Technicians reach a robot's bowing mechanism through an opening in the back of its plastic skirt, 106 wide and 186 high with 25 mm corners, centred 922 mm above the floor, and this piece closes it. The skirt's back curves round and leans in, from 127 mm behind the robot's centre at 810 mm high (half width 159) to 87 mm at 1,015 mm (half width 104), and has four flush M4 threads 64 mm to each side, 852 and 992 mm high. It is in public view indoors, is wiped daily, may take a guest's 100 N push, and must stay below the torso's rim at 1,080 mm; 120 a year.

This cover has to follow a double-curved surface closely and look like part of it. Vacuum-formed ABS does both with one simple tool, and it takes the robot's paint.

I make it 150 x 230 mm, so it laps the skirt by 22 mm all round, and the side screws fall in the middle of that lap. The top edge ends at 1,037 mm, well under the torso's rim. It lies on the outside of the skirt, so neither piece needs a moulded recess. Its edge therefore stands 2.9 mm proud, and a cloth would catch on it if it were left square. So I round the outer corner to 1.5 mm all round, after trimming and before the cover is painted.

The screws are countersunk, to leave nothing for a cloth to catch. An M4 head needs a cone 2.25 mm deep and I sink it 0.3 mm below the face, so a wall of 2.8 mm just holds it. The curve stiffens the sheet across the opening; the 100 N push is to be tested on a first piece.

The part in CadQuery (millimetres):

```python
"""Waist hatch. Covers the bow's motor, crank, link, switches and buffers."""

import math
import cadquery as cq

BOW_Z = 1040
GLUE = 0.1
HEM_Z = 270
HEM_R = 8
WAIST_A, WAIST_R = 102, 86                  # the skirt ends in a ball about the bow axis: half width, radius
SKIRT_ROWS = [(HEM_Z + HEM_R, 244, 175, 175, 3.3), (415, 231, 165, 166, 3.1), (610, 201, 146, 150, 2.8), (810, 159, 121, 127, 2.5),
              (905, 135, 106, 111, 2.3), (975, 113, 93, 95, 2.1), (1015, 104, 87, 87, 2), (BOW_Z, WAIST_A, WAIST_R, WAIST_R, 2)]
HATCH_T, HATCH_R, HATCH_LAP = 2.8, 25, 22
HATCH_EDGE = 1.5                            # radius of the outer corner all round, so that no cloth catches on it
wide, high, middle, pitch = 150, 230, 922, 140      # width, height, middle, pitch of the screws
HATCH_SCREWS = [(u * (wide - HATCH_LAP) / 2, middle + v * pitch / 2) for u in (-1, 1) for v in (-1, 1)]
SUNK_HEAD, SUNK = 9, 0.3                    # ISO 10642 M4; countersunk heads lie this far under the face
CLEAR = {3: 3.4, 4: 4.5, 5: 5.5, 6: 6.6, 8: 9}      # clearance holes


def even(rows, count):
    """Rows at even steps, on curves that pass through the given ones and never overshoot them."""
    steps = [math.hypot(b[0] - a[0], max(abs(v - u) for u, v in zip(a[1:], b[1:]))) for a, b in zip(rows, rows[1:])]
    rates = [[(v - u) / h for u, v in zip(a, b)] for a, b, h in zip(rows, rows[1:], steps)]
    slopes = [rates[0], *([2 * p * q / (p + q) if p * q > 0 else 0 for p, q in zip(a, b)] for a, b in zip(rates, rates[1:])), rates[-1]]
    out = []
    for i in range(count):
        s, k = i * sum(steps) / (count - 1), 0
        while k < len(steps) - 1 and s > steps[k]:
            s, k = s - steps[k], k + 1
        t, h = s / steps[k], steps[k]
        out.append(tuple((1 + 2 * t) * (1 - t) ** 2 * a + t * (1 - t) ** 2 * h * p + t * t * (3 - 2 * t) * b + t * t * (t - 1) * h * q
                         for a, b, p, q in zip(rows[k], rows[k + 1], slopes[k], slopes[k + 1])))
    return out


def squircle(n, count):
    """Points round |u|^n + |v|^n = 1, beginning at +v."""
    turns = [2 * math.pi * k / count + math.pi / 2 for k in range(count)]
    return [(math.cos(t) / r, math.sin(t) / r) for t in turns for r in [(abs(math.cos(t)) ** n + abs(math.sin(t)) ** n) ** (1 / n)]]


def ring(points):
    return cq.Wire.assembleEdges([cq.Edge.makeSpline(points, periodic=True, parameters=list(range(len(points) + 1)))])


def reach(v, front, back):
    return v * ((back + front) / 2 + (back - front) / 2 * math.tanh(3 * v) / math.tanh(3))


def level(row, count=32):
    z, half, front, back, n = row
    return [cq.Vector(half * u, reach(v, front, back), z) for u, v in squircle(n, count)]


def inset(rows, wall, count=32):
    """The points of each row, moved in by wall, square to the skin. The first and last rows stay flat."""
    grid, out = [level(row, count) for row in rows], []
    for i, points in enumerate(grid):
        below, above = grid[max(i - 1, 0)], grid[min(i + 1, len(grid) - 1)]
        moved = [p - (points[(j + 1) % count] - points[j - 1]).cross(above[j] - below[j]).normalized() * wall for j, p in enumerate(points)]
        z = sum(p.z for p in moved) / count
        out.append([cq.Vector(p.x, p.y, z) for p in moved] if i in (0, len(grid) - 1) else moved)
    return out


def skirt_body(wall=0.0):
    """The skirt's skin or the room inside it, closed above the hem and over the waist ball."""
    ball = [(BOW_Z + WAIST_R * math.sin(t), WAIST_A * math.cos(t), *[WAIST_R * math.cos(t)] * 2, 2) for t in map(math.radians, range(14, 71, 14))]
    grid = inset(even(SKIRT_ROWS, 32) + ball, wall)
    return cq.Workplane(obj=cq.Solid.makeLoft([ring(points) for points in grid]))


def skirt_point(x, z):
    """The point of the skirt's back behind (x, z)."""
    half, front, back, n = row_at(SKIRT_ROWS, z)
    return cq.Vector(x, reach((1 - abs(x / half) ** n) ** (1 / n), front, back), z)


def row_at(rows, z):
    rows = even(rows, 120)
    low, high = next(pair for pair in zip(rows, rows[1:]) if pair[1][0] >= z)
    return [a + (b - a) * (z - low[0]) / (high[0] - low[0]) for a, b in zip(low[1:], high[1:])]


def normal_of(surface, x, z):
    """The outward normal of the skirt's back."""
    p = surface(x, z)
    normal = (surface(x + 0.2, z) - p).cross(surface(x, z + 0.2) - p).normalized()
    return normal if normal.y * p.y > 0 else normal * -1


def sunk_hole(point, way, d, mouth, depth):
    """The cutter for a hole with a countersink of 90 degrees, in a face that looks that way."""
    cutter = (
        cq.Workplane("XZ")
        .polyline([(0, -depth), (d / 2, -depth), (d / 2, (d - mouth) / 2 - SUNK), (mouth / 2, -SUNK), (mouth / 2, 5), (0, 5)])
        .close()
        .revolve(360, (0, 0, 0), (0, 1, 0))
    )
    return cutter.val().moved(cq.Location(cq.Plane(origin=point, normal=way)))


part = (
    cq.Workplane("XY", origin=(0, 120, middle))
    .box(wide, 160, high)
    .edges("|Y")
    .fillet(HATCH_R)
    .intersect(skirt_body(-HATCH_T - GLUE))
)
# The outer skin's edges, without its seam at x = 0
part = (
    part.edges()
    .filter(lambda edge: edge.geomType() == "BSPLINE" and abs(edge.positionAt(0.5).x) > 1)
    .fillet(HATCH_EDGE)
    .cut(skirt_body(-GLUE))
)
for x, z in HATCH_SCREWS:
    normal = normal_of(skirt_point, x, z)
    part = part.cut(sunk_hole(skirt_point(x, z) + normal * (HATCH_T + GLUE), normal, CLEAR[4], SUNK_HEAD, 8))

result = part
```
